Background: a leaning tube holds a camera over an exhibit. This piece caps the tube and carries the camera's riser beside it.

Datum: the tube's top end on its axis, with heights along the axis.
- Tube: 18 mm outside, with a 5.5 mm cross hole at −22 for an M5 bolt with hexagon nut.
- Riser: stands parallel to the tube, its axis 24 mm to one side, square to the cross hole. Its foot is 22 x 24 mm and rests at −1.
- Under the foot a 12 mm square spigot projects 3 mm, with an M5 thread up its centre. The riser must not turn.
- Riser, link and camera weigh up to 0.2 kg, centred about 90 mm to the side.
- Must come off the tube with hand tools.
- Quantity: 5 a year.

The moment is only 2 N × 90 mm = 0.18 N m, so fit matters more than strength. A bore, a side bracket, a square pocket and a cross hole suit powder-printed PA12: one piece, no support and no tooling for five a year.

The tube enters an 18.4 mm bore, 36 mm deep. That is two diameters, enough to keep the head from rocking. The 24 mm body leaves 2.8 mm of wall, and a 28 mm collar thickens the mouth. Round pads bring the body to 24.4 mm across the bolt, so head and nut bear on flats instead of a curve.

The riser's seat is a block 18 mm high, joined to the body by a 16 mm web. A pocket of 12.4 mm square and 3 mm deep takes the spigot and stops it turning. The M5 screw comes from below in a counterbore 6 mm deep, which leaves 9 mm of nylon to clamp. The top is cut off at a slope.

CAD program (CadQuery, mm):

```python
"""Mast head. The tube (BOOM) stands on the origin, so its top end, the datum, is z = 190; the riser lies toward -x."""

import cadquery as cq

PRINT_GAP, LEAD_IN, EDGE = 0.2, 0.8, 1  # where printed pieces plug together; their chamfered edges
BOOM_D = 18
BOOM_L = 190
BOOM_BOLT = 168
HEAD_D, HEAD_FROM, HEAD_TO, HEAD_PAD_D, HEAD_GRIP = 24, 154, 201, 12, 24.4
HEAD_COLLAR, HEAD_EAVE, HEAD_SLOPE = (28, 7), 189, 50
RISER_X, RISER_W, RISER_D, RISER_SEAT, RISER_FOOT = -24, 22, 24, 189, 171
RISER_SPIGOT = (12, 3)
RISER_WEB = 16
RISER_SINK = 6
RISER_SINK_D = 10
CLEAR = {1.6: 1.8, 3: 3.4, 4: 4.5, 5: 5.5, 6: 6.6}


def bore(d, depth, lead=LEAD_IN):
    """Down from z = 0, with its lead-in."""
    return (
        cq.Workplane("XZ")
        .polyline([(0, 0), (d / 2 + lead, 0), (d / 2, -lead), (d / 2, -depth), (0, -depth)])
        .close()
        .revolve(360, (0, 0), (0, 1))
    )


def pocket(width, depth):
    """For a square bar of that width, down from z = 0, with its lead-in."""
    inner = width + 2 * PRINT_GAP
    outer = width + 2 * (PRINT_GAP + LEAD_IN)
    mouth = (
        cq.Workplane("XY", origin=(0, 0, -LEAD_IN))
        .rect(inner, inner)
        .workplane(offset=LEAD_IN)
        .rect(outer, outer)
        .loft()
    )
    return cq.Workplane("XY").rect(inner, inner).extrude(-depth).union(mouth)


head = (
    cq.Workplane("XY", origin=(0, 0, HEAD_FROM))
    .circle(HEAD_D / 2)
    .extrude(HEAD_TO - HEAD_FROM)
    .union(
        cq.Workplane("XY", origin=(0, 0, HEAD_FROM))
        .circle(HEAD_COLLAR[0] / 2)
        .extrude(HEAD_COLLAR[1])
    )
    .edges("%CIRCLE")
    .chamfer(EDGE / 2)
)
head = head.cut(
    cq.Workplane("XY", origin=(HEAD_D / 2, 0, HEAD_EAVE))
    .transformed(rotate=(0, HEAD_SLOPE, 0))
    .rect(4 * HEAD_D, 4 * HEAD_D)
    .extrude(2 * HEAD_D)
)

riser = (
    cq.Workplane("XY", origin=(RISER_X, 0, RISER_FOOT))
    .rect(RISER_W, RISER_D)
    .extrude(RISER_SEAT - RISER_FOOT)
    .edges("|Z")
    .fillet(2)
)
web = (
    cq.Workplane("XY", origin=(RISER_X / 2, 0, RISER_FOOT))
    .rect(-RISER_X, RISER_WEB)
    .extrude(RISER_SEAT - RISER_FOOT)
)
head = head.union(riser.union(web))

bolt = cq.Workplane("XZ", origin=(0, 0, BOOM_BOLT))
head = head.union(bolt.circle(HEAD_PAD_D / 2).extrude(HEAD_GRIP / 2, both=True))
head = head.cut(
    cq.Workplane("XZ", origin=(0, 0, BOOM_BOLT)).circle(CLEAR[5] / 2).extrude(HEAD_D, both=True)
)

head = head.cut(
    bore(BOOM_D + 2 * PRINT_GAP, BOOM_L - HEAD_FROM, 0.5)
    .rotate((0, 0, 0), (1, 0, 0), 180)
    .translate((0, 0, HEAD_FROM))
)
head = head.cut(pocket(*RISER_SPIGOT).translate((RISER_X, 0, RISER_SEAT)))

underside = cq.Workplane(cq.Plane(origin=(RISER_X, 0, RISER_FOOT), xDir=(1, 0, 0), normal=(0, 0, -1)))
head = (
    head.copyWorkplane(underside)
    .pushPoints([(0, 0)])
    .cboreHole(CLEAR[5], RISER_SINK_D, RISER_SINK, RISER_SEAT - RISER_FOOT)
)

result = head
```
